When someone winds this watch by hand, the torque passes from a pinion to the mainspring's ratchet wheel through the part you are to design.

It sits outside a bridge, on the pinion's hub: 1.31 mm in diameter with two flats 1.012 apart, 0.20 mm long, with a shoulder behind. The shoulder stands 0.05 above the bridge's face. Pressed on, the part also keeps the pinion from dropping out of the bridge. A lever moves 0.29 above the same face, and a fixed foot stands 2.98 mm from the axis.

The ratchet wheel has 55 teeth of module 0.17, at 7.31 mm centres. Design for 10 N mm on the ratchet wheel, which is 2.1 N at the teeth. Greased, closed case, 500,000 a year.

The centres and module leave 2 x 7.31/0.17 - 55 = 31 teeth. Tips at 2.8 mm radius pass the fixed foot with 0.17 mm to spare.

Thickness and material go together. The lever above leaves little height, so I take 0.2 mm, the length of the hub, and keep 0.04 mm below the lever. With all 2.1 N at the tip of one tooth, the root, 0.207 mm wide, sees 6 x 2.1 x 0.43/(0.2 x 0.207²), about 630 MPa. Brass would yield, hard spring steel strip doesn't.

The hole copies the hub, 1.3 mm round with flats 1.0 apart. That is a 0.012 mm press, which holds the wheel on, while the flats carry the torque. The wheel is blanked with its teeth, and the hole is broached to its flats. The web stays solid, as this wheel turns only in winding.

The part in CadQuery (millimetres):

```python
"""Crown wheel, on its axis.

Heights are measured from the watch's dial seat, with +z toward the dial. The bridge's face
lies at z = -3.95, and what the brief calls above it is toward -z.
"""

from math import cos, degrees, radians, sin
import cadquery as cq


def polar(r, angle):
    return cq.Vector(r * cos(radians(angle)), r * sin(radians(angle)), 0)


EVEN = (1.35, 1.0, 1.55)


def tip(g):
    return g[0] * (g[1] / 2 + g[2][1])


CROWN_TEETH = (0.17, 31, EVEN)
CROWN_HUB = (1.3, 1.0)
WINDING_WHEELS = (-4.2, -4.0)


def gear(g):
    """Watch gearing: radial flanks under the pitch circle and ogival tips; a tooth lies on +x."""
    m, z, (thick, _, dedendum) = g
    r, root, half = m * z / 2, m * (z / 2 - dedendum), degrees(thick / z)
    edges = []
    for k in range(z):
        mid = k * 360 / z
        for a in (mid - half, mid + half):
            edges.append(cq.Edge.makeLine(polar(root, a), polar(r, a)))
            edges.append(cq.Edge.makeTangentArc(polar(r, a), polar(1, a), polar(tip(g), mid)))
        edges.append(
            cq.Edge.makeThreePointArc(
                polar(root, mid + half),
                polar(root, mid + 180 / z),
                polar(root, mid + 360 / z - half),
            )
        )
    return cq.Wire.assembleEdges(edges)


def flatted(d, across, height):
    return (
        cq.Workplane("XY")
        .circle(d / 2)
        .extrude(height)
        .intersect(cq.Workplane("XY").rect(2 * d, across).extrude(height))
    )


def keyed_wheel(g, span, d, across):
    height = span[1] - span[0]
    return (
        cq.Workplane("XY")
        .add(gear(g))
        .toPending()
        .extrude(height)
        .cut(flatted(d, across, height))
        .translate((0, 0, span[0]))
    )


result = keyed_wheel(CROWN_TEETH, WINDING_WHEELS, *CROWN_HUB)
```
